Design the earth pin of a 16 A industrial plug. Zero is the plug's mouth, and nothing may stand out of it.

The socket's sleeve takes a 7 mm round pin, and this one must touch before the line pins, whose tips lie at 2.5. A nylon carrier holds it in a 7.1 mm hole from 37 to 45, inside an 11 mm boss. The pin has to stay put there during moulding and then take 50 N in either direction. Behind the boss everything gets buried in rigid PVC.

It connects to a 1.5 mm² stranded core, which needs at least 12 mm to bend towards the cable's sheath at 66.5. It must be able to carry 16 A, and the contact surface must not tarnish. We use 60,000 a year.

To touch first, the tip stands at 0.5, which is 2 mm ahead of the line pins and still inside the mouth. A 1 mm radius leads it into the sleeve.

Turned from 9.5 mm bar, about half the brass would end as swarf, so at this volume the pin is cold headed, then knurled and drilled. Nickel plating keeps the surface clean.

A straight knurl from 37 to 45 grips the carrier; its mean diameter is 7.16 and its crests are 0.3 over the hole. Behind it a collar of 9.5 x 1.5 mm takes the load both ways. Against the boss it bears on 31 mm², so 50 N gives 1.6 MPa.

The tail is a barrel 3.8 mm across with a 1.9 bore, countersunk to 2.8 to gather the strands. It is annealed, then crimped to a hexagon 3.3 across flats. It ends at 53.5 and leaves the core 13 mm.

CAD program (CadQuery, mm):

```python
"""Earth pin."""

import math

import cadquery as cq

CHAMFER = 0.3
STRANDS_D = 1.3
SHROUD_DEPTH = 37
SEAT_END = 45
TIP_R = 1
EARTH_D, EARTH_TIP = 7, 0.5
KNURL_STEP = 0.16  # a straight knurl, drawn plain at its mean diameter; its crests are 0.3 larger than the hole
PIN_COLLAR_STEP, PIN_COLLAR_END = 2.5, 46.5
BARREL_D, BARREL_BORE, BARREL_MOUTH, BORE_X, BARREL_END = 3.8, 1.9, 2.8, 47.5, 53.5
CRIMP_AF, CRIMP_X, CRIMP_END = 3.3, 49, 52.5


def turned(*corners):
    """A solid of revolution about x, from corners (x, radius)."""
    return cq.Workplane("XY").polyline(corners).close().revolve(360, (0, 0, 0), (1, 0, 0))


def pin_outline(d, tip):
    """Corners (x, radius) of a pin as headed: contact, knurled seat, collar, barrel."""
    seat, collar = (d + KNURL_STEP) / 2, (d + PIN_COLLAR_STEP) / 2
    return [(tip, 0), (tip, d / 2), (SHROUD_DEPTH, d / 2), (SHROUD_DEPTH + CHAMFER, seat), (SEAT_END, seat), (SEAT_END, collar),
            (PIN_COLLAR_END, collar), (PIN_COLLAR_END, BARREL_D / 2), (BARREL_END, BARREL_D / 2), (BARREL_END, 0)]


def barrel_bore():
    """The bore for the strands; its countersink gathers them."""
    sink = (BARREL_MOUTH - BARREL_BORE) / 2
    return turned((BORE_X, 0), (BORE_X, BARREL_BORE / 2), (BARREL_END - sink, BARREL_BORE / 2), (BARREL_END, BARREL_MOUTH / 2), (BARREL_END, 0))


pin = turned(*pin_outline(EARTH_D, EARTH_TIP)).faces("<X").edges().fillet(TIP_R).cut(barrel_bore())

# the barrel is closed on the strands to a hexagon
crimp_plane = cq.Workplane("YZ", origin=(CRIMP_X, 0, 0))
barrel = crimp_plane.circle(BARREL_D / 2).extrude(CRIMP_END - CRIMP_X)
crimp = (
    crimp_plane.polygon(6, CRIMP_AF / math.cos(math.pi / 6))
    .circle(STRANDS_D / 2)
    .extrude(CRIMP_END - CRIMP_X)
)

result = pin.cut(barrel).union(crimp)
```
